Padding is needed between the stiff pelvis frame of a walking exoskeleton and its wearer.

- It lies against the inner face of a 40 mm high band. That face is 13.5 mm inside the belt's outer line: 363 mm between the sides, with corners of 111.5 mm radius. Four M4 button heads stand 2.2 mm proud of it, at 277/1093 and 291/1111 (distance and height as for the outline below), and mirrored.
- It must back the whole cloth belt, as one edge binding closes round both. The cloth's outline, as distance from the back's middle along the outer line / height above the floor / corner radius, and mirrored: 0/1008/0, 110/996/200, 212/972/150, 280/896/40, 350/900/35, 351/1032/32, 520/1046/55, 526/1156/55, 312/1197/300, 134/1228/50, 90/1264/40. From the back's middle the outer line runs 70 mm straight, 90° at 125 mm radius, 71 mm straight, 40° at 100 mm radius, 12 mm straight and 50° at 150 mm radius, all bends toward the wearer.
- It covers the heads of the hip screws round the hip axis (299/960), so it has to come off for service.
- Load: 36 Nm of hip torque tilts the belt, about 180 N on a 0.2 m lever.
- Worn for hours over clothes; 40 a year.

Foam sheet 6 mm thick, cut flat in one piece, bends round the waist by hand and needs no mould. Its outline is the cloth's, so the binding finds both edges together. A self-adhesive back holds it to the band. The band's four screw heads press 2.2 mm into the foam, and leave 3.8 mm over each.

The pad's middle runs 16.5 mm inside the belt's outer line. Each 90° corner is therefore 16.5 × π/2 = 26 mm shorter than on that line. In front the pad bends through another 81° a side, which takes off 16.5 × 1.41 = 23 mm more, so the flat pattern is drawn 49 mm shorter on each side. A copy of the cloth's pattern would buckle at every bend.

Three slots a side, 4.3 to 5 mm wide and cut right through, quilt the pad into fields. They end inside the outline, so it stays one piece and peels off whole when the hip screws have to be reached. A new pad goes on afterwards.

The part in FreeCAD (millimetres):

```python
"""Belt pad, bent as it is worn: Z is the height above the floor, Y points backward, and the belt's outer line crosses the back's middle at X = 0, Y = 122."""

import FreeCAD as App
import Part
from FreeCAD import Vector
from math import cos, pi, radians, sin, tan


def turn(point, angle):
    a = radians(angle)
    return Vector(point.x * cos(a) - point.y * sin(a), point.x * sin(a) + point.y * cos(a), 0)


def rounded(corners):
    """The edges round (x, y, radius) corners."""
    bends = []
    for before, (x, y, r), after in zip((corners[-1], *corners), corners, (*corners[1:], corners[0])):
        corner = Vector(x, y, 0)
        a, b = ((Vector(p[0], p[1], 0) - corner).normalize() for p in (before, after))
        half = a.getAngle(b) / 2
        if r and half < radians(89.8):
            middle = (a + b).normalize()
            bends.append([corner + a * (r / tan(half)), corner + middle * (r / sin(half) - r), corner + b * (r / tan(half))])
        else:
            bends.append([corner])
    edges = [Part.Arc(*bend).toShape() for bend in bends if len(bend) == 3]
    edges += [Part.makeLine(a[-1], b[0]) for a, b in zip(bends, bends[1:] + bends[:1]) if (a[-1] - b[0]).Length > 1e-6]
    return edges


BELT_SIDE = 195
SHELL_T = 1.5
BAND_T = 12
PAD_FOAM = 6

BELT_BACK, BELT_CORNER, BELT_FLAT_END = 122, 125, -74
# Runs are (length,) or (radius, degrees toward the inside), the same both ways from the back's middle
BELT_RUNS = ((BELT_SIDE - BELT_CORNER,), (BELT_CORNER, 90), (BELT_BACK - BELT_CORNER - BELT_FLAT_END,), (100, 40), (12,), (150, 50))
PAD_OUT = -SHELL_T - BAND_T - PAD_FOAM / 2  # offset of the pad's middle from the belt's outer line


def run_length(run, out=0):
    return run[0] if len(run) == 1 else run[1] * pi / 180 * (run[0] + out)


def walk(s, out=0, measured=0):
    """Point at s, `out` outside the line, and the length up to there at that offset; s counts at the offset `measured`."""
    way = 1 if s >= 0 else -1
    point, heading, left, gone = Vector(0, BELT_BACK, 0), 0, abs(s), 0
    for run in BELT_RUNS:
        share = min(left / run_length(run, measured), 1)
        if len(run) == 1:
            point = point + turn(Vector(way * run[0] * share, 0, 0), heading)
        else:
            to_centre = turn(Vector(0, -run[0], 0), heading)
            point = point + to_centre - turn(to_centre, -way * run[1] * share)
            heading -= way * run[1] * share
        gone += share * run_length(run, out)
        left -= share * run_length(run, measured)
        if share < 1:
            break
    return point + turn(Vector(0, out, 0), heading), way * gone


def flat(corners):
    return [(walk(s, PAD_OUT)[1], z, r) for s, z, r in corners]


def laid(x, z, lift=0):
    return walk(x, PAD_OUT + lift, PAD_OUT)[0] + Vector(0, 0, z)


def knife(corners):
    """The face that the cut along these corners leaves."""
    faces, reach = [], PAD_FOAM / 2 + 0.5
    for edge in rounded(flat(corners)):
        count = max(int(edge.Length / 5), 6)
        first, last = edge.ParameterRange
        points = [edge.valueAt(first + (last - first) * k / count) for k in range(count + 1)]
        rails = []
        for lift in (-reach, reach):
            curve = Part.BSplineCurve()
            curve.interpolate(Points=[laid(p.x, p.y, lift) for p in points], Parameters=[float(k) for k in range(count + 1)])
            rails.append(curve.toShape())
        faces.append(Part.makeRuledSurface(*rails))
    shell = Part.makeCompound(faces)
    shell.sewShape()
    return shell


def band(low, high, bottom, top):
    joints, s = [], 0
    for run in BELT_RUNS:
        s += run_length(run, PAD_OUT)
        joints += [-s, s]
    stations = sorted([low, high, *(s for s in joints if low + 1e-3 < s < high - 1e-3)])
    sides = []
    for lift in (PAD_FOAM / 2, -PAD_FOAM / 2):
        side = []
        for a, b in zip(stations, stations[1:]):
            p, q, r = (laid(s, bottom, lift) for s in (a, (a + b) / 2, b))
            side.append(Part.makeLine(p, r) if (p + r - q * 2).Length < 1e-6 else Part.Arc(p, q, r).toShape())
        sides.append(side)
    outer, inner = sides
    start, end = (Part.makeLine(laid(s, bottom, PAD_FOAM / 2), laid(s, bottom, -PAD_FOAM / 2)) for s in (low, high))
    return Part.Face(Part.Wire([*outer, end, *inner[::-1], start])).extrude(Vector(0, 0, top - bottom))


def mirrored(corners):
    return (*corners, *((-s, z, r) for s, z, r in corners[::-1] if s))


def seam(a, b, width=5):
    a, b = Vector(*a, 0), Vector(*b, 0)
    left = turn((b - a).normalize(), 90) * (width / 2)
    return tuple((p.x, p.y, 2) for p in (a - left, b - left, b + left, a + left))


BELT_OUTLINE = mirrored(((0, 1008, 0), (110, 996, 200), (212, 972, 150), (280, 896, 40), (350, 900, 35), (351, 1032, 32), (520, 1046, 55), (526, 1156, 55), (312, 1197, 300),
                         (134, 1228, 50), (90, 1264, 40)))
QUILTING = (((85, 1009), (105, 1242)), ((123, 1005), (272, 1093)), ((150, 1118), (226, 1201)))
SEAMS = [seam((way * a[0], a[1]), (way * b[0], b[1])) for a, b in QUILTING for way in (1, -1)]

xs, zs, _ = zip(*flat(BELT_OUTLINE))
sheet = band(min(xs) - 2, max(xs) + 2, min(zs) - 2, max(zs) + 2)
for corners in (BELT_OUTLINE, *SEAMS):
    pieces = sheet.generalFuse([knife(corners)])[0].Solids
    sheet = max(pieces, key=lambda piece: piece.Volume)

result = sheet
Part.show(result)
```
